A robot's wrist tilts 120 degrees each way in a fork 67 mm wide and carries the tool's drive; 50 a year. From the wrist centre (x toward the tool, y left along the tilt axis, z up), the tilt reducer's 34 mm output face lies at y -21.5, with a 16 mm spigot and eight M3 on 25 mm; its fixed 55 mm case starts at y -24.5. A 40 x 52 x 7 bearing lies from y 25 to 32, on a fixed hub with two leads in its 33 mm bore. Behind it the hub has a stop tongue, 57 degrees wide, facing away from the tool, out to 19.7 mm radius and in to y 20. The tool reducer sits at x 51: 46 mm spigot, six M3 on 57 mm. Its 28 mm motor starts at x 33 and runs back: 20 mm pilot, four M3 on 30 mm. A rear hood meets x -3, on three M3 screws: two at y -25, z 31.5 and -31.5, and one at y 15, z 28. Peak tilt torque is 19 N m.

Two drives cross in this piece, so it is mostly holes. I cast it in A356 round one core for the motor, and machine both sides and both ends. Fifty a year suits sand moulds.

It is 64 mm wide, which leaves 1.5 mm on each side in the fork. The tilt drive bolts to a web 4 mm thick. The web's 16 mm pilot is bored through the bearing's side, in the set-up that finishes the bearing's seat. That keeps the two in line within 0.02 mm. The bearing's outer ring is pressed in.

For the stop I leave a lug on the tool's side, 57 degrees wide like the tongue. That gives (360 - 57 - 57) / 2 = 123 degrees each way, 3 past the working range. At peak torque it takes 19 / 0.018 = 1060 N on about 13 mm², or some 80 MPa.

The tool's motor bolts to a 3 mm web, and its screws go in from the front before the reducer covers them.

The part in CadQuery (millimetres):

```python
"""Wrist. J5 is its tilt, and J6 the tool's drive; J1 to J4 are the robot's other joints."""

import math
import cadquery as cq

PITCH = {3: 0.5}
CLEAR = {3: 3.4}
LEAD_IN = 0.5  # chamfer of seats and spigots
TIGHT = 0.01  # on the one ring of each ball bearing that is pressed
DRAFT = math.tan(math.radians(1.3))


def polar(r, angle):
    return (r * math.cos(math.radians(angle)), r * math.sin(math.radians(angle)))


LIMITS = {"J5": (-120, 120)}
OVERRUN = 3  # degrees from the limits of J2, J3 and J5 to their stops
GEAR_14 = {"out_d": 34, "out_bolts": (25, 8, 3), "body_d": 55}
GEAR_11 = {"front": 1, "thick": 10, "bolts": (57, 6, 3), "spigot_d": 46}
PILOT_DEPTH = 2  # each output flange enters its link so far
OUT_PILOT = 16  # the outputs of J3 and J5 are centred by this spigot, whose seat is bored through the support bearing's side
J5_OUT = -21.5
J6_OUT = 62
MOTOR_30 = {"pcd": 30, "pilot": 20}
SEAL_WASHER = 0.5
BEARINGS = {"6808": (40, 52, 7)}


def back(gear):
    """From a unit's output face to the face that it is mounted by."""
    return gear["front"] + gear["thick"]


HUB_BORE = 33
WRIST_R, WRIST_HALF, WRIST_SEAM, WRIST_DISC_R, J5_WEB_FACE, J6_MOTOR_FACE, J6_WEB = 36, 32, -3, 30, -17.5, 33, 3
WRIST_FACE = J6_OUT - back(GEAR_11)
WRIST_BEARING = WRIST_HALF - BEARINGS["6808"][2]
J5_LUG_HALF = (180 - LIMITS["J5"][1] - OVERRUN) / 2
J5_LUG_TOP = WRIST_BEARING - 1
J5_LUG_FLOOR = 13
J5_STOP_ROOM = (
    cq.Sketch()
    .circle(24)
    .polygon([(0, 0), *[polar(60, side * J5_LUG_HALF) for side in (-1, 0, 1)], (0, 0)], mode="s")
    .vertices(">X")
    .fillet(3.5)
)


def tap(d, depth):
    """A tapped hole with its core and drill point, down from the origin."""
    r, core, end = d / 2, d / 2 - PITCH[d] / 2, -depth - 3 * PITCH[d]
    return (
        cq.Workplane("XZ")
        .polyline([(0, 0), (r, 0), (r, -depth), (core, -depth), (core, end), (0, end - 0.6 * core)])
        .close()
        .revolve(360, (0, 0, 0), (0, 1, 0))
        .val()
    )


# body, with draft on the seam side
seam = WRIST_SEAM - 0.5
block = (
    cq.Workplane("XZ")
    .polyline([(seam + 40 * DRAFT, -40), (WRIST_FACE, -40), (WRIST_FACE, 40), (seam + 40 * DRAFT, 40), (seam, 0)])
    .close()
    .extrude(WRIST_HALF, both=True)
)
body = (
    cq.Workplane("XZ")
    .circle(WRIST_R)
    .extrude(40, both=True)
    .union(cq.Workplane("YZ", origin=(18, 0, 0)).circle(WRIST_HALF - 0.2).extrude(42))
    .intersect(block)
)

# holds the support bearing
eye = (
    cq.Workplane("YZ")
    .polyline([(21.3 + 40 * DRAFT, -40), (WRIST_HALF, -40), (WRIST_HALF, 40), (21.3 + 40 * DRAFT, 40), (21.3, 0)])
    .close()
    .extrude(40, both=True)
    .intersect(cq.Workplane("XZ").circle(WRIST_DISC_R).extrude(40, both=True))
)

# web on the J5 output
web = (
    cq.Workplane("XY")
    .polyline([(0, -26), (21, -25), (21, -16.5), (0, -15.5)])
    .close()
    .revolve(360, (0, 0, 0), (0, 1, 0))
)

# bores along J5, from the support bearing to the gear
bearing_r = (BEARINGS["6808"][1] - TIGHT) / 2
gear_r = GEAR_14["body_d"] / 2 + 1
flange_r = (GEAR_14["out_d"] + 1) / 2
j5_bores = (
    cq.Workplane("XY")
    .polyline([
        (0, WRIST_HALF),
        (bearing_r + LEAD_IN, WRIST_HALF),
        (bearing_r, WRIST_HALF - LEAD_IN),
        (bearing_r, WRIST_BEARING),
        (24.5, WRIST_BEARING),
        (24.5, J5_LUG_TOP),
        (HUB_BORE / 2, J5_LUG_TOP),
        (HUB_BORE / 2, J5_WEB_FACE),
        (OUT_PILOT / 2, J5_WEB_FACE),
        (OUT_PILOT / 2, J5_OUT + LEAD_IN),
        (OUT_PILOT / 2 + LEAD_IN, J5_OUT),
        (flange_r, J5_OUT),
        (flange_r, J5_OUT - PILOT_DEPTH),
        (gear_r, J5_OUT - PILOT_DEPTH),
        (gear_r, -WRIST_HALF),
        (0, -WRIST_HALF),
    ])
    .close()
    .revolve(360, (0, 0, 0), (0, 1, 0))
)

# room of the stop tongue
stop_room = (
    cq.Workplane("XZ", origin=(0, J5_LUG_TOP, 0))
    .placeSketch(J5_STOP_ROOM)
    .extrude(J5_LUG_TOP - J5_LUG_FLOOR)
)

j5_out_holes = (
    cq.Workplane("XZ", origin=(0, J5_WEB_FACE, 0))
    .polarArray(GEAR_14["out_bolts"][0] / 2, 0, 360, GEAR_14["out_bolts"][1])
    .circle(CLEAR[3] / 2)
    .extrude(J5_WEB_FACE - J5_OUT)
)

# motor seat
motor_seat = (
    cq.Workplane("YZ", origin=(WRIST_SEAM - 1, 0, 0))
    .rect(30, 36)
    .extrude(J6_MOTOR_FACE - WRIST_SEAM + 1)
    .edges("|X")
    .fillet(6.5)
)

# seats along J6, for the motor's pilot and the gear's spigot
web_front = J6_MOTOR_FACE + J6_WEB
pilot_r, spigot_r = MOTOR_30["pilot"] / 2, GEAR_11["spigot_d"] / 2
j6_seats = (
    cq.Workplane("XY")
    .polyline([
        (J6_MOTOR_FACE, 0),
        (J6_MOTOR_FACE, pilot_r),
        (web_front - LEAD_IN, pilot_r),
        (web_front, pilot_r + LEAD_IN),
        (web_front, spigot_r),
        (WRIST_FACE - LEAD_IN, spigot_r),
        (WRIST_FACE, spigot_r + LEAD_IN),
        (WRIST_FACE, 0),
    ])
    .close()
    .revolve(360, (0, 0, 0), (1, 0, 0))
)

j6_motor_holes = (
    cq.Workplane("YZ", origin=(J6_MOTOR_FACE, 0, 0))
    .polarArray(MOTOR_30["pcd"] / 2, 45, 360, 4)
    .circle(CLEAR[3] / 2)
    .extrude(J6_WEB)
)
j6_washer_spots = (
    cq.Workplane("YZ", origin=(web_front, 0, 0))
    .polarArray(MOTOR_30["pcd"] / 2, 45, 360, 4)
    .circle(6.5 / 2)
    .extrude(-SEAL_WASHER)
)

m3 = tap(3, 7)
j6_case_taps = (
    cq.Workplane("YZ", origin=(WRIST_FACE, 0, 0))
    .polarArray(GEAR_11["bolts"][0] / 2, 0, 360, GEAR_11["bolts"][1])
    .eachpoint(lambda loc: m3.moved(loc), True, combine=False)
)
wrist_cover_taps = (
    cq.Workplane("ZY", origin=(WRIST_SEAM, 0, 0))
    .pushPoints([(31.5, -25), (-31.5, -25), (28, 15)])
    .eachpoint(lambda loc: m3.moved(loc), True, combine=False)
)

wrist = (
    body.union(eye)
    .union(web)
    .cut(j5_bores)
    .cut(stop_room)
    .cut(j5_out_holes)
    .cut(motor_seat)
    .cut(j6_seats)
    .cut(j6_case_taps)
    .cut(j6_motor_holes)
    .cut(j6_washer_spots)
    .cut(wrist_cover_taps)
)

result = wrist
```
